- Passes a spring's force to a friction washer in a robot brake's slip clutch, and must turn with the hub.
- The hub is 52 mm in diameter, with two opposite flats 50.4 mm apart.
- The washer on one side is 52.3 mm inside and 63 mm outside.
- A wave spring presses on the other side with 300 N, at three crests.
- The part must slide freely along the hub as the washers wear.
- Friction on its face is up to 3.05 N m when the clutch slips.
- 1.5 mm of length is free for it between washer and spring.
- Dry, and free of grease. 1,000 a year.

The spring touches at only three crests, which would dig into the washer, so a flat steel ring goes between them. It fills the 1.5 mm available and matches the washer's 63 mm outside. It is too thin to make the pressure even: an even load would bend it by about 0.2 mm between crests, far more than the washer gives. So the washer is pressed mainly near the crests, and wear starts there. The slip torque stays the same however the force is spread round the ring: at a friction of 0.35, 0.35 × 300 × 0.029 = 3.05 N m.

Torque passes through the hub's flats. The hole is a 52.3 mm circle cut off by two flats 50.7 mm apart, which leaves 0.3 mm of play for sliding. Each flat on the hub is only 12.8 mm long, and the play lets the ring turn by 1.4° before it bears near the flats' ends, with a lever of 5.8 mm: 3.05 / (2 × 0.0058) = 263 N on a thin edge. Spring steel stands that without bruising, where a soft ring would dent and stick.

The outline is flat, so it is laser cut from sheet, and tumbling takes off the burr that would score the washer.

CAD program (CadQuery, mm):

```python
"""Large clamp ring."""

import cadquery as cq

PILOT = 2  # depth of the recess that centres a flange
BEARING_WIDTH, SEAL_WIDTH = 7, 4
HUB_FLANGE, LINING, STAR = 1.5, 0.8, 1.5  # the slip clutch: thickness of its flange, washers and rings
HUB_FLAT = 0.8
CLUTCH_PLAY = 0.3

# outside: the output's coupling plane
out = 100
# coupling: the flange's thickness at hub
hub = 12
# strain wave reducer: the widths of spline, bearing and brim
spline_width, roller_width, brim = 14, 24, 4
# frameless motor: stack, end winding, lift off the bulkhead
stack, overhang, lift = 25, 6.5, 8
# rotor shaft: journal
shaft = 50
# brake: the clutch's width
clutch = 5.5

# heights along the axis, from the output up
face = -out - PILOT
spline_z = face + hub
roller_z = spline_z + spline_width
brim_z = roller_z + roller_width
seat = brim_z + brim
front_z = seat + SEAL_WIDTH + 1.5
floor = front_z + BEARING_WIDTH
stack_z = floor + lift + overhang
winding_top = stack_z + stack + overhang
rear_z = winding_top + 1
plate_top = rear_z + BEARING_WIDTH + 3.5
shaft_top = plate_top + 0.5
star_z = shaft_top + HUB_FLANGE + LINING
clamp_z = star_z + STAR + LINING

# brake
barrel = shaft + 2
ring_dia = barrel + 2 * clutch

plane = cq.Workplane("XY").workplane(offset=clamp_z)
bore = (
    plane.circle((barrel + CLUTCH_PLAY) / 2)
    .extrude(STAR)
    .intersect(plane.rect(barrel - 2 * HUB_FLAT + CLUTCH_PLAY, ring_dia).extrude(STAR))
)
clamp = plane.circle(ring_dia / 2).extrude(STAR).cut(bore)

result = clamp
```
